Inside a fire nozzle, one part must straighten the flow of 17 L/s and hold the central rod that carries the baffle. With z along the flow, it sits in a bore of 56 mm from z 140 to a step at z 165, where the bore narrows to 50 mm, and the rod enters from the front with an M10 thread that reaches back to z 148. At 1 MPa the water pulls the rod forward with 2.6 kN, the ring gap further on passes through 410 mm², and 120 are made a year.

The rod's pull has to cross the waterway with little in the way. A hub, three thin vanes and a rim in one piece of 6061 do that. It is turned and tapped, and the three passages are milled through.

The rim is 56.08 mm outside, a heavy press in the bore with 0.08 mm of interference, and 50 mm inside, flush with the narrower bore ahead. The step at its front takes the load: 2,600 N on about 400 mm² is 6.5 MPa.

The full 25 mm of length goes into the vanes, which guide the water and are stiff along the pull. Each is 3 mm thick and carries 870 N over 75 mm², or 12 MPa in shear. The hub is 18 mm across, which leaves 4 mm round the M10 thread.

The passages have corners of 4.5 mm radius, for a 9 mm cutter. They keep about 1,500 mm² open, over three times the gap.

CAD program (build123d, mm):

```python
"""Vane ring."""

from math import asin, cos, dist, pi, sin, sqrt
from build123d import *

VANE_Z = (140, 165)
VANE_R = 28
THROAT_R = 25
VANE_OUT = [(VANE_R - 0.3, VANE_Z[0]), (VANE_R + 0.04, VANE_Z[0] + 0.3), (VANE_R + 0.04, VANE_Z[1] - 0.8), (VANE_R - 0.6, VANE_Z[1])]
VANES, VANE_T, VANE_WINDOW = 3, 3, (9, THROAT_R, 4.5)


def outline(points):
    """A face through the points. A third number is the radius of the arc that leads to that point, counter-clockwise if positive."""
    edges = []
    for a, b in zip(points[-1:] + points, points):
        chord = dist(a[:2], b[:2])
        if chord > 1e-6 and len(b) == 2:
            edges.append(Edge.make_line(a[:2], b))
        elif chord > 1e-6:
            bulge = (abs(b[2]) - sqrt(max(b[2] ** 2 - chord ** 2 / 4, 0))) / chord * (1 if b[2] > 0 else -1)
            crown = ((a[0] + b[0]) / 2 + bulge * (b[1] - a[1]), (a[1] + b[1]) / 2 - bulge * (b[0] - a[0]))
            edges.append(Edge.make_three_point_arc(a[:2], crown, b[:2]))
    face = Face(Wire(edges))
    return face if face.normal_at().Z > 0 else -face


def backward(points):
    arcs = [p[2:] for p in points[1:]] + [()]
    return [(*p[:2], *(-r for r in arc)) for p, arc in zip(points, arcs)][::-1]


def half_section(outside, inside=None):
    """Half of a round piece, from its outer and inner lines of (radius, z)."""
    return Plane.XZ * outline(outside + backward(inside or [(0, outside[0][1]), (0, outside[-1][1])]))


def window(inner, outer, corner, spoke, count):
    """The opening between two of count spokes, centred on +x."""
    half, side = pi / count, spoke / 2 + corner
    out, inn = half - asin(side / (outer - corner)), half - asin(side / (inner + corner))
    edge = lambda r, a: (r * cos(a) + corner * sin(half), r * sin(a) - corner * cos(half))
    flank = [(2 * r * cos(a) - edge(r, a)[0], 2 * r * sin(a) - edge(r, a)[1]) for r, a in ((outer - corner, out), (inner + corner, inn))]
    upper = [(outer * cos(out), outer * sin(out)), (*flank[0], corner), flank[1], (inner * cos(inn), inner * sin(inn), corner)]
    lower = backward([(p[0], -p[1], *(-r for r in p[2:])) for p in upper])
    return outline([(*upper[0], outer), *upper[1:], (*lower[0], -inner), *lower[1:]])


with BuildPart() as vanes:
    revolve(half_section(VANE_OUT, [(5, VANE_Z[0]), (5, VANE_Z[1])]), Axis.Z)
    extrude([Rot(0, 0, 360 * k / VANES) * window(*VANE_WINDOW, VANE_T, VANES) for k in range(VANES)], VANE_Z[1], mode=Mode.SUBTRACT)

result = vanes.part
```
